A robot truck carries racks on a flat deck. An aluminium bar in the middle of the deck stands up into an opening in the rack's steel underframe and keeps the rack from wandering. Bare metal would knock and slip, so the bar needs a soft cover on its top and its two ends. Heights are from the bar's foot, lengths from its middle.

- The bar is 484 long, 94 wide and 6 high, with nearly sharp edges.
- It stands in a deck slot, 510 x 104. The deck's surface is at 1.5.
- The rack's opening is 520 x 120.
- Racks pass over with their underside at 21.5 or more; keep 10 clear of that.
- A badly parked rack may come down on the cover with 2,000 N.
- Indoor use, on dry and sometimes dusty floors.
- Quantity: 200 a year.

A strip of 3 mm EPDM sheet is enough. It is cut to width, its ends are turned down over a plain former while it cures, and it is glued to the bar. A moulded cap would need a tool for 200 pieces a year.

On top it brings the height to 9, inside the 11.5 allowed. It is 92 wide, 1 mm inside the bar's edge on each side, so no rubber lip hangs out to be peeled off.

The ends turn down with a 3 mm inside radius. To let that radius clear the bar's sharp edge, they stand 3 mm off its end faces, which makes the pad 496 long. That leaves 7 to each end of the slot and 12 to each end of the rack's opening. The ends stop 0.5 above the bar's foot, so they don't rub on what lies beneath.

If a rack does land on it evenly, 2,000 N over 484 x 92 is only 0.045 MPa.

CAD program (build123d, mm):

```python
"""Grip pad."""

from build123d import *

Z = Vector(0, 0, 1)
BAR_T = 6
GRIP_W, GRIP_L, GRIP_T = 92, 496, 3
GRIP_PATH = [(GRIP_L / 2, 0.5), (GRIP_L / 2, BAR_T + GRIP_T), (-GRIP_L / 2, BAR_T + GRIP_T), (-GRIP_L / 2, 0.5)]


def folded(path, t, r):
    """The section of a sheet of thickness t that is bent along path with inside radius r."""
    points = [Vector(p) for p in path]
    lefts = [Z.cross((b - a).normalized()) for a, b in zip(points, points[1:])]
    other = [p + (a + b) * (t / (1 + a.dot(b))) for p, a, b in zip(points, lefts[:1] + lefts, lefts + lefts[-1:])]
    with BuildSketch(Plane.XZ) as sketch:
        Polygon(*[(p.X, p.Y) for p in points + other[::-1]], align=None)
        for p, q, a, b in zip(points[1:], other[1:], lefts, lefts[1:]):
            for corner, radius in zip((p, q), (r + t, r) if a.cross(b).Z > 0 else (r, r + t)):
                fillet(sketch.vertices().sort_by_distance(corner)[0], radius)
    return sketch.sketch


with BuildPart() as pad:
    extrude(folded(GRIP_PATH, GRIP_T, GRIP_T), GRIP_W / 2, both=True)

result = pad.part
```
